- Drives the tool axis of a robot wrist from a small servo motor. One per robot, 400 robots a year.
- Motor shaft: Ø19, standing 31 mm out from its collar, with a 6 mm wide key and an M6 thread in its end. A Ø22 washer goes under the end screw.
- Mating gear: 30 teeth, module 1.5, 20° pressure angle, at 42 mm centre distance. Its teeth lie 16.5 to 30.5 mm from the motor's collar. Backlash in the mesh: 0.1 mm.
- The pinion goes in with the motor, through a Ø64 opening.
- Torque: 3.2 N m, peak 9.6 N m, reversing, at up to 4,500 rpm in grease.
- Gear flanks can't be ground in this shop.

At 42 mm between centres, a 30-tooth mate of module 1.5 leaves 26 teeth for the pinion. Its tip circle is 42 mm, which passes the opening with the motor.

The peak tooth force is 9.6 / 0.0195 = 490 N, or about 70 MPa in bending over the 14 mm of shared face. Wear matters more, so the teeth are hobbed in 42CrMo4 and hardened by induction, which keeps their form without grinding. The bore is ground to fit the shaft.

The teeth are 16 mm wide and run 1 mm past the mate at each end, so small errors along the shaft don't shorten the contact. A Ø32 hub carries them out from the collar, and leaves 3.7 mm of steel over the keyway.

The pinion is 31.5 mm long, 0.5 mm more than the shaft. The end washer therefore clamps the pinion against the collar, not the shaft's end.

The part in CadQuery (millimetres):

```python
"""J6 pinion."""

import math
import cadquery as cq

KEYS = {15: (5, 5, 2.3), 19: (6, 6, 2.8), 22: (6, 6, 2.8), 35: (10, 8, 3.3)}  # DIN 6885: shaft to width, height, depth in the hub


class Gear:
    def __init__(self, module, teeth, width, length, hub, bore):
        self.module = module
        self.teeth = teeth
        self.width = width
        self.length = length
        self.hub = hub
        self.bore = bore

    @property
    def r(self):
        return self.module * self.teeth / 2


J6_PINION = Gear(1.5, 26, 16, 31.5, 32, 19)
BACKLASH = 0.05                 # off each wheel's teeth


def polar(r, angle):
    return r * math.cos(math.radians(angle)), r * math.sin(math.radians(angle))


def gear_outline(plane, gear):
    """Involute teeth, 20 degrees, with one tooth on +x."""
    m, z = gear.module, gear.teeth
    base, root, tip = gear.r * math.cos(math.radians(20)), gear.r - 1.25 * m, gear.r + m

    def half(r):
        roll = math.sqrt(max((r / base) ** 2 - 1, 0))
        return math.degrees((math.pi * m / 2 - BACKLASH) / (2 * gear.r) + math.tan(math.radians(20)) - math.radians(20) - roll + math.atan(roll))

    radii = (base, (2 * base + tip) / 3, tip)
    wire = plane.moveTo(*polar(base, -half(base)))
    for k in range(z):
        at, after = 360 * k / z, 360 * (k + 1) / z
        rise, fall = ([polar(r, at + side * half(r)) for r in radii] for side in (-1, 1))
        wire = (
            wire.threePointArc(rise[1], rise[2])
            .lineTo(*fall[2])
            .threePointArc(fall[1], fall[0])
            .lineTo(*polar(root, at + half(base)))
            .lineTo(*polar(root, after - half(base)))
            .lineTo(*polar(base, after - half(base)))
        )
    return wire.close()


def keyway(bore, length):
    w, _, depth = KEYS[bore]
    return cq.Workplane("XY").box(bore / 2 + depth, w, length, centered=(False, True, False))


def gear_blank(gear):
    """The hub from z = 0, the teeth at its far end, and the bore with its lead-in."""
    hub = cq.Workplane("XY").circle(gear.hub / 2).extrude(gear.length - gear.width)
    teeth = gear_outline(cq.Workplane("XY", origin=(0, 0, gear.length - gear.width)), gear).extrude(gear.width)
    return (
        hub.union(teeth)
        .faces("<Z").workplane().hole(gear.bore)
        .faces("<Z").edges(cq.selectors.RadiusNthSelector(0)).chamfer(0.5)
    )


gear = J6_PINION

result = gear_blank(gear).cut(keyway(gear.bore, gear.length))
```
